- Insulate the front of a bolted joint between live 480 V conductors from its earthed M10 bolt. The joint sits in an indoor panelboard, behind a steel guard.
- Datum: front face of the front conductor, on the bolt's axis. This bar is 55 mm wide, ends 30 mm below the axis and runs on upward. It and a strap behind it are 6 mm thick each, with 24 mm holes.
- Behind them an insulator has a well 23.6 mm wide and 6 mm deep. From its floor an 18.8 mm spigot, slightly tapered, comes forward 17.5 mm.
- A 14 mm insulating tube covers the bolt, and ends 4.5 mm in front of the datum.
- The bolt pulls 11 kN through a washer of 34 × 3 mm, a 2.5 mm spring washer and an 8.4 mm nut. Its tip is 23.7 mm in front of the datum, and the guard's lining is at 25.5 mm. Two threads of 1.5 mm must stand past the nut.
- The insulation may bear 15 MPa. Live metal needs 25.4 mm of air to the washer.
- Quantity: 2,000 a year.

Three needs meet here: 11 kN of pressure, 25.4 mm of air and very little depth.

- **Recess.** The cap is 9 mm thick. With 13.9 mm of washers and nut on its face, only 0.8 mm of bolt would show, and a bolt 10 mm longer would hit the guard. Sinking the washer 4 mm leaves 4.8 mm of thread and 5 mm of solid insulation beneath.
- **Pressure.** Around the tube's bore the washer bears on 742 mm², so 11,000 / 742 = 14.8 MPa, just inside the limit.
- **Skirt.** A pad alone would leave about 19 mm from the bar to the washer. The skirt, 104 × 116 mm and 3 mm thick, makes it about 50 at the least, where the bar runs up past its end.
- **Collar.** It is 17.5 mm long, lines both conductors and enters the well, with the spigot inside it. Gaps of 0.5 mm at the ends keep the force on the conductors.

It is compression moulded in BMC, which suits a thick pad with a thin skirt.

The part in OpenSCAD (millimetres):

```openscad
// Front cap. z = 0 is the middle of the skirt, and +z points back into the joint:
// the front face of the front conductor is at z = 7.5. The bar runs along y.

$fn = 96;

DRAFT = 1;
MARK_DEEP = 0.15;  // of ejector pins
BAR_T = 6;
PLAY = 0.4;  // on the diameter of sleeves and collars
END_GAP = 0.5;
JOINT_HOLE = 24;
JOINT_SPIGOT = 18.8;
JOINT_SLEEVE = 14;
LONG_COLLAR = 3 * BAR_T - END_GAP;
SKIRT = [104, 116];
SKIRT_CORNER = 16;
SKIRT_T = 3;
SKIRT_EDGE = 1;
SKIRT_MARK = 6;
SKIRT_MARKS = [for (s = [-1, 1], e = [-1, 1]) [s * 43.5, e * 24.5]];
PAD = [54, 59];
PAD_CORNER = 2;
PAD_BLEND = 1.5;
CAP_PAD_HIGH = 6;
CAP_T = SKIRT_T + CAP_PAD_HIGH;
JOINT_WASHER = 34;
CAP_RECESS = JOINT_WASHER + 2;
CAP_RECESS_DEEP = 4;
eps = 0.1;

// A moulded boss or bore that rises from diameter d and narrows, or opens, by the draft.
// It can run on along its slope below its foot and above its top.
module drafted(d, high, opens = false, below = 0, above = 0) {
    slope = (opens ? 1 : -1) * tan(DRAFT);
    translate([0, 0, -below])
        cylinder(h = below + high + above,
                 r1 = d / 2 - below * slope,
                 r2 = d / 2 + (high + above) * slope);
}

// The shallow round marks that ejector pins leave in a face.
module marks(places, d, z) {
    for (p = places)
        translate([p.x, p.y, z - MARK_DEEP])
            cylinder(h = 2 * MARK_DEEP, d = d);
}

// An octagonal plate about z = 0, with all its rims rounded.
module skirt() {
    diagonal = (SKIRT.x + SKIRT.y - 2 * SKIRT_CORNER) / sqrt(2);
    intersection_for (side = [[0, SKIRT.x], [90, SKIRT.y], [45, diagonal], [-45, diagonal]])
        rotate([0, 0, side[0]])
            rotate([90, 0, 0])
                linear_extrude(2 * SKIRT.y, center = true)
                    offset(r = SKIRT_EDGE)
                        offset(delta = -SKIRT_EDGE)
                            square([side[1], SKIRT_T], center = true);
}

// The pad's flank from foot to top: the blend, then the tapered wall.
function flank(half, high, taper, sunk = 1, steps = 24) =
    let (x = half + PAD_BLEND * tan((90 - taper) / 2))
    concat(
        [[x, -sunk]],
        [for (i = [0 : steps])
            let (a = 270 - i * (90 - taper) / steps)
            [x + PAD_BLEND * cos(a), PAD_BLEND + PAD_BLEND * sin(a)]],
        [[half - high * tan(taper), high]]
    );

module pad_section(width, high, taper) {
    side = flank(width / 2, high, taper);
    polygon(concat(side, [for (i = [len(side) - 1 : -1 : 0]) [-side[i].x, side[i].y]]));
}

module pad(high, taper = 5 * DRAFT) {
    straight = [PAD.x - 2 * PAD_CORNER, PAD.y - 2 * PAD_CORNER];
    corner = flank(PAD_CORNER, high, taper);

    rotate([90, 0, 0])
        linear_extrude(straight.y, center = true)
            pad_section(PAD.x, high, taper);
    rotate([90, 0, 90])
        linear_extrude(straight.x, center = true)
            pad_section(PAD.y, high, taper);
    for (x = [-1, 1], y = [-1, 1])
        translate([x * straight.x / 2, y * straight.y / 2, 0])
            rotate_extrude()
                polygon(concat([[0, corner[0].y]], corner, [[0, high]]));
}

// A skirt about z = 0, with a pad of that height on its +z side, toward the conductor.
module joint_plate(pad_high) {
    difference() {
        union() {
            skirt();
            translate([0, 0, SKIRT_T / 2])
                pad(pad_high);
        }
        marks(SKIRT_MARKS, SKIRT_MARK, SKIRT_T / 2);
    }
}

difference() {
    union() {
        joint_plate(CAP_PAD_HIGH);
        translate([0, 0, SKIRT_T / 2 + CAP_PAD_HIGH])
            drafted(JOINT_HOLE - PLAY, LONG_COLLAR, below = eps);
    }
    translate([0, 0, SKIRT_T / 2 + CAP_PAD_HIGH])
        drafted(JOINT_SPIGOT - PLAY / 2, LONG_COLLAR, opens = true, above = eps);
    translate([0, 0, -SKIRT_T / 2]) {
        drafted(JOINT_SLEEVE + PLAY, CAP_T, opens = true, below = eps, above = eps);
        drafted(CAP_RECESS, CAP_RECESS_DEEP, below = eps);
    }
}
```
